- Presses a dark acrylic pane against the back of a welding screen.
- Pane: 362 x 272 x 3 mm, with 16 mm corner radii and 5.5 mm holes. It covers an opening of 320 x 230 mm in the sheet.
- Six M4 button-head screws pass through at x = 0 and ±150 mm, y = ±129 mm from the window's centre, into a frame on the other side.
- The view must stay free over at least 280 x 200 mm.
- The pane must lie close to the sheet all round, or arc light leaks past it. It is changed when spatter has dulled it.
- Hands touch the part at every change.
- Made 180 times a year.

Screw heads straight on acrylic would press at six points and could crack it at the holes. A closed steel frame spreads their force and bridges the short sides, where the screws are 258 mm apart.

It is cut by laser from 2 mm DC01 sheet. The outline is the pane's own, 362 x 272 mm with 16 mm corners, so no edge of acrylic is left uncovered. The opening is 310 x 220 mm. That leaves a band 26 mm wide, which reaches 5 mm past the edge of the sheet's opening and presses the pane on it all round.

The holes are 4.5 mm, a normal clearance for M4. Both edges of the frame are broken by 0.25 mm for the hands that change the pane, before it is powder coated black.

The part in build123d (millimetres):

```python
"""Window retainer."""

from build123d import *

CLEAR = {4: 4.5, 5: 5.5, 6: 6.6, 8: 9, 10: 11, 12: 13.5, 16: 17.5}  # clearance holes, ISO 273
EDGE_BREAK = 0.25  # on the cut edges of pieces too large to tumble, dressed by hand with a flap disc
WINDOW = (362, 272)
WINDOW_ROUND = 16
BEZEL_RIM = 9
BEZEL_BEVEL = 17
RETAINER_THICK = 2
WINDOW_CLEAR = [s - 2 * (BEZEL_RIM + BEZEL_BEVEL) for s in WINDOW]
WINDOW_SCREWS = [(x, y) for x in (-150, 0, 150) for y in (-129, 129)]
CUT = Mode.SUBTRACT
ON = (Align.CENTER, Align.CENTER, Align.MIN)


def span(size, middle=0):
    return middle - size / 2, middle + size / 2


def rounds(spots, d, z, plane=Plane.XY, mode=Mode.ADD):
    """Cylinders square to a plane, between two heights above it."""
    with Locations(*[plane.location * Pos(x, y, min(z)) for x, y in spots]):
        Cylinder(d / 2, abs(z[1] - z[0]), align=ON, mode=mode)


def holes(spots, d, z, plane=Plane.XY):
    rounds(spots, d, z, plane, CUT)


def slab(x, y, z, radius, plane=Plane.XY, mode=Mode.ADD):
    """A plate or window with round corners."""
    with BuildSketch(plane.offset(min(z))) as shape:
        with Locations((sum(x) / 2, sum(y) / 2)):
            RectangleRounded(x[1] - x[0], y[1] - y[0], radius)
    extrude(shape.sketch, abs(z[1] - z[0]), mode=mode)


def plate(size, radius):
    slab(span(size[0]), span(size[1]), (0, size[2]), radius)


def break_edges(piece):
    """Chamfers every square edge that the piece has so far."""
    normals = {}
    for face in piece.faces():
        for edge in face.edges():
            normals.setdefault(edge, []).append(face.normal_at(edge @ 0.5))
    chamfer([edge for edge, sides in normals.items() if sides[0].dot(sides[-1]) < 0.5], EDGE_BREAK)


BEZEL_CORNER = 5

with BuildPart() as retainer:
    plate((*WINDOW, RETAINER_THICK), WINDOW_ROUND)
    slab(span(WINDOW_CLEAR[0]), span(WINDOW_CLEAR[1]), (0, RETAINER_THICK), BEZEL_CORNER, mode=CUT)
    break_edges(retainer)
    holes(WINDOW_SCREWS, CLEAR[4], (0, RETAINER_THICK))

result = retainer.part
```
